Inside the sliding tube of a batting tee's pole, a spring has to hold a locking button out through the wall. Take the button's axis as datum for heights.

The tube's bore is 21.5 mm. Opposite the button, a ridge along the bore comes to within 9.75 mm of the tube's axis. The tube's open end is 71 mm below the button, and the spring must stay inside it. Above there is ample room.

The button is fixed by a 3.5 mm tail. A thumb presses it 4 mm to release the lock, at no more than 15 N, and it is then pushed on to 6.65 mm in all while the tubes slide. The spring travels with its tube and must not need any other fixing. Water and grit get in. 60,000 a year.

A V of flat strip holds itself in the bore by its own pressure, and its length lies along the tube, where there is room. It is hardened spring steel, 0.8 x 10 mm, pierced, formed and zinc flake coated.

The 10 mm width puts the strip's edges on the bore while its face stays 9.5 mm from the axis, so the heel bridges the ridge without touching it.

The legs are about 60 mm long, and the bow ends some 7 mm inside the tube. That length keeps the spring soft, about 0.5 N/mm. Formed 15 degrees wider than it sits, it starts at about 7 N, reaches 9 N after 4 mm and 10 N fully in. Stress in the bow is then about 590 MPa.

The bow's 3.5 mm inside radius is over four thicknesses, so hard strip bends without cracking. The heel turns inward and the end corners are clipped, so that it slides in. A 3.7 mm hole takes the tail.

CAD program (FreeCAD, mm):

```python
"""Lock spring, drawn as it sits in the tube. Form its V 15 degrees wider than drawn: 25 degrees when free, not 10."""

import FreeCAD as App
import Part
from FreeCAD import Vector
from math import cos, radians, sin, sqrt

MIDDLE_D = 26.5
WALL = 2.5
TAIL_HOLE_D = 3.7
STRIP_T, STRIP_W, BEND_R, LEG_END, TOE_L, CORNER = 0.8, 10, 3.5, 7, 4, 1.5  # V spring
V_ANGLE = 10
TOE_ANGLE = 40
MIDDLE_BORE = MIDDLE_D - 2 * WALL
LEG_X = -sqrt(MIDDLE_BORE**2 - STRIP_W**2) / 2  # the edges of the front leg and of the heel lie on the bore; the heel spans the ridge
BACK_L = 2 * (-LEG_X - BEND_R - STRIP_T) / sin(radians(V_ANGLE))
LEG_L = BACK_L * cos(radians(V_ANGLE))

outer = BEND_R + STRIP_T
bow = Vector(LEG_X + outer, -STRIP_W / 2, -LEG_L)  # bend centres
heel = Vector(-LEG_X - outer, -STRIP_W / 2, 0)
toe = TOE_ANGLE - V_ANGLE  # where the heel's bend ends


def on_bend(centre, radius, angle):
    """Point of a bend, at an angle from +x."""
    a = radians(angle)
    return centre + Vector(radius * cos(a), 0, radius * sin(a))


leg_outer = Vector(LEG_X, -STRIP_W / 2, LEG_END)
leg_inner = Vector(LEG_X + STRIP_T, -STRIP_W / 2, LEG_END)
toe_outer = on_bend(on_bend(heel, outer, toe), TOE_L, toe + 90)
toe_inner = on_bend(on_bend(heel, BEND_R, toe), TOE_L, toe + 90)

profile = [
    Part.LineSegment(leg_outer, on_bend(bow, outer, 180)),
    Part.Arc(on_bend(bow, outer, 180), on_bend(bow, outer, -90), on_bend(bow, outer, -V_ANGLE)),
    Part.LineSegment(on_bend(bow, outer, -V_ANGLE), on_bend(heel, outer, -V_ANGLE)),
    Part.Arc(on_bend(heel, outer, -V_ANGLE), on_bend(heel, outer, toe / 2), on_bend(heel, outer, toe)),
    Part.LineSegment(on_bend(heel, outer, toe), toe_outer),
    Part.LineSegment(toe_outer, toe_inner),
    Part.LineSegment(toe_inner, on_bend(heel, BEND_R, toe)),
    Part.Arc(on_bend(heel, BEND_R, toe), on_bend(heel, BEND_R, toe / 2), on_bend(heel, BEND_R, -V_ANGLE)),
    Part.LineSegment(on_bend(heel, BEND_R, -V_ANGLE), on_bend(bow, BEND_R, -V_ANGLE)),
    Part.Arc(on_bend(bow, BEND_R, -V_ANGLE), on_bend(bow, BEND_R, -90), on_bend(bow, BEND_R, 180)),
    Part.LineSegment(on_bend(bow, BEND_R, 180), leg_inner),
    Part.LineSegment(leg_inner, leg_outer),
]
spring = Part.Face(Part.Wire([c.toShape() for c in profile])).extrude(Vector(0, STRIP_W, 0))
spring = spring.makeChamfer(CORNER, [e for e in spring.Edges if abs(e.Length - STRIP_T) < 0.01])
spring = spring.cut(Part.makeCylinder(TAIL_HOLE_D / 2, MIDDLE_D, Vector(0, 0, 0), Vector(-1, 0, 0)))

result = spring
Part.show(result)
```
